Twelve of these in each pump, 48,000 a year, insulate the copper coils from the stator core of an inverter-fed motor whose supply is estimated at 390 V DC. Each lines one straight slot in a laminated stack 40 mm long: measured from the motor's axis, the slot runs from 37.5 to 54 mm radius and widens from 10.8 to 19.6 mm, with a mouth 2.5 mm wide in its inner side through which 0.8 mm wire is wound. Where the coil leaves the slot, the wire must stay 3 mm away from the bare steel of the end faces; the wound stator is varnished and may reach 120 °C.

The liner has to keep wire off stamped steel at 120 °C and take up little of the slot. Aramid paper withstands that heat and folds without a mould, so a die cuts and creases it from strip, which suits 48,000 a year.

At 0.25 mm thick, its developed width of about 60 mm takes 60 × 0.25 = 15 mm² of a 251 mm² slot, or 6%. It follows all four sides of the slot, and two lips cover the backs of the tooth tips. They stop at the 2.5 mm mouth, so the wire can still be wound in.

The length is 40 + 2 × 3 = 46 mm. The 3 mm that stands out at each end lines the coil's way past the bare end faces, but can't hold the coil off them. Each coil is wound round one 9 mm tooth, and at a winding pull of about 20 N a turn bears on 0.8 × 0.25 = 0.2 mm² of paper edge, or 100 MPa: alone, the paper folds down and leaves the wire about 0.25 mm from the steel, or on it, instead of 3 mm. The stator core's designer is therefore asked for a plate of 3 mm glass-epoxy sheet, glued to each end face before any stator is wound, from 36 to 58 mm radius, with the stack's slots and mouths cut through it. The coil then bears on the plates, 3 mm from the steel, and the liner runs through their slots and ends flush with them. The folds have an inside radius of 0.5 mm, twice the paper's thickness, so that the fibres are not creased sharply.

CAD program (OpenSCAD, mm):

```openscad
// Slot liner.

$fn = 96;

STACK_L = 40;
SLOTS = 12;
SLOT_R = [37.5, 54];
TOOTH_W = 9;
SLOT_MOUTH = 2.5;
LINER_T = 0.25;
LINER_OUT = 3;  // through the stack's insulating end plates, flush with them
LINER_BEND = 0.5;

// Half the room between two teeth.
function slot_half(r, inset = 0) =
    r * tan(180 / SLOTS) - (TOOTH_W / 2 + inset) / cos(180 / SLOTS);

module stator_slot(start, inset = 0, corner = 0) {
    end = SLOT_R[1] - inset;
    offset(r = corner)
        offset(delta = -corner)
            polygon([
                [start, -slot_half(start, inset)],
                [end, -slot_half(end, inset)],
                [end, slot_half(end, inset)],
                [start, slot_half(start, inset)]
            ]);
}

module liner() {
    translate([0, 0, -LINER_OUT])
        linear_extrude(height = STACK_L + 2 * LINER_OUT)
            difference() {
                stator_slot(SLOT_R[0], 0, LINER_BEND + LINER_T);
                stator_slot(SLOT_R[0] + LINER_T, LINER_T, LINER_BEND);
                translate([SLOT_R[0], 0])
                    square([2, SLOT_MOUTH], center = true);
            }
}

liner();
```
